In one side case of a walk-through air shower, this deck is the ceiling of two filter bays and the floor of the electrical bay, with its underside 1,690 mm above the floor. The case's skins meet it all round and leave 1,998 x 248 mm, with 3 mm inside radii at the upright corners; the bays run from 100 to 840 mm either side of the middle, and their partitions end in flanges that lie flat against the deck from below. Air in the bays presses up with at most 700 Pa, cables go down between the bays through two snap-in grommets for 40 mm holes, 65 mm in front of and behind the deck's centre, the case is painted only when closed, with end cells that the spray gun can't reach, and we build 200 a year.

The deck has to close two pressurised bays and tie the case's skins together. I make it from 1.0 mm galvanised sheet, laser-cut and folded, because paint won't reach the end cells below it and zinc will guard them.

It is a shallow pan of 1,998 x 248 mm with 25 mm flanges on all four sides, which are welded to the skins. They point up, so the underside stays flat for the partitions' flanges. Each corner is relieved by 4 mm, which clears the skins' 3 mm bends.

Even as a plain strip that spans the full 248 mm, the sheet sees only 6 x (0.0007 x 248² / 8) / 1.0² = 32 MPa at 700 Pa, so it needs no ribs.

The two 40 mm grommet holes lie on the centreline between the bays, so no cable passes through pressurised air. They keep 24 V and motor cables apart, with 90 mm of sheet between them.

CAD program (FreeCAD, mm):

```python
"""Upper deck."""

import math

import FreeCAD as App
import Part
from FreeCAD import Vector

LENGTH = 2000
CASE = 250  # thickness of a side case
SHEET = 1.0
BEND = 3  # inside radius of the folds
FLANGE = 25  # height of the welding flanges
GROMMET = 40


def grid(xs, ys):
    return [(x, y) for x in xs for y in ys]


def row(pitch, count, middle=0):
    return [middle + pitch * (k - (count - 1) / 2) for k in range(count)]


def grown(size, by):
    return size[0] + 2 * by, size[1] + 2 * by


DECK = (LENGTH - 2 * SHEET, CASE - 2 * SHEET)
CHASE_GROMMETS = grid([0], row(130, 2))  # in the upper deck: signals and motor cables


def channel(wide, high, t, r):
    """The section of a channel, open upwards, in the XZ plane; r: inside radius."""
    side = wide / 2
    outer = r + t
    flat = side - outer  # the bends are centred on x = -flat and x = flat, z = outer
    diagonal = math.sqrt(0.5)

    def line(x1, z1, x2, z2):
        return Part.LineSegment(Vector(x1, 0, z1), Vector(x2, 0, z2)).toShape()

    def bend(sign, radius):
        return Part.Arc(
            Vector(sign * (flat + radius), 0, outer),
            Vector(sign * (flat + radius * diagonal), 0, outer - radius * diagonal),
            Vector(sign * flat, 0, outer - radius),
        ).toShape()

    edges = [
        line(-side, high, -side, outer),
        bend(-1, outer),
        line(-flat, 0, flat, 0),
        bend(1, outer),
        line(side, outer, side, high),
        line(side, high, side - t, high),
        line(side - t, high, side - t, outer),
        bend(1, r),
        line(flat, t, -flat, t),
        bend(-1, r),
        line(t - side, outer, t - side, high),
        line(t - side, high, -side, high),
    ]
    return Part.Face(Part.Wire(edges))


def along_y(section, length):
    return section.translated(Vector(0, -length / 2, 0)).extrude(Vector(0, length, 0))


def along_x(section, length):
    return along_y(section, length).rotated(Vector(0, 0, 0), Vector(0, 0, 1), 90)


def tray(size, high, t, r):
    """A pan on z = 0 with four flanges and relieved corners."""
    floor = grown(size, -r - t)
    ends = along_y(channel(size[0], high, t, r), floor[1])
    sides = along_x(channel(size[1], high, t, r), floor[0])
    return ends.fuse(sides)


def holes(shape, d, spots, reach=5):
    return shape.cut([Part.makeCylinder(d / 2, 2 * reach, Vector(x, y, -reach)) for x, y in spots])


deck = tray(DECK, FLANGE, SHEET, BEND)
deck = holes(deck, GROMMET, CHASE_GROMMETS)

result = deck
Part.show(result)
```
